- Gives a bought M12 hoist ring its thread, behind the 10 mm steel side wall of a heavy base.
- The wall has a 24 mm hole. The part goes in from inside.
- The ring's foot is 42 mm across and must clamp on the wall's outer face. Its bolt reaches 18 mm in from that face.
- Load: 6.4 kN upward along the wall, applied 11 mm outside it.
- Concrete is later poured round the inner end and must not get into the thread.
- 100 a year, four to a base.

The pull acts 11 mm off the wall, so it tips the ring's foot: 6.4 kN × 11 mm / 21 mm gives 3.4 kN of extra pull on the bolt. That pull should go into the wall by contact and not through the weld. So the boss has a shoulder. Its body is 34 mm across behind a 24 mm hole, which leaves 455 mm² bearing on the inside of the wall, or about 7 MPa from this pull.

The 23.6 mm spigot ends 1 mm short of the outer face. If it stood proud, the ring would clamp on the boss and not on the wall.

The M12 hole ends 27 mm from the wall's face, with 8 mm of steel behind it to keep concrete out. The bolt engages 17 mm, 1.4 diameters. S235 bar, turned and parted off, suits both the weld and the load. The thread is cut after welding.

The part in OpenSCAD (millimetres):

```openscad
// Ring boss. Welded to the inside of the shell, which the hoist ring clamps against its shoulder; blind M12 thread.

$fn = 96;

SHELL_T = 10;
NUT_D = 34;
NUT_L = 25;
NUT_SPIGOT = 24;
NUT_SUNK = 1;
NUT_DRILL = 27;
SPIGOT_PLAY = 0.4;
CHAMFER = 1;

module boss() {
    spigot_r = (NUT_SPIGOT - SPIGOT_PLAY) / 2;

    difference() {
        rotate_extrude()
            polygon([
                [0, -SHELL_T - NUT_L],
                [NUT_D / 2, -SHELL_T - NUT_L],
                [NUT_D / 2, -SHELL_T],
                [spigot_r, -SHELL_T],
                [spigot_r, -NUT_SUNK - CHAMFER],
                [spigot_r - CHAMFER, -NUT_SUNK],
                [0, -NUT_SUNK]
            ]);
        translate([0, 0, -NUT_DRILL])
            cylinder(d = 12, h = NUT_DRILL);
    }
}

boss();
```
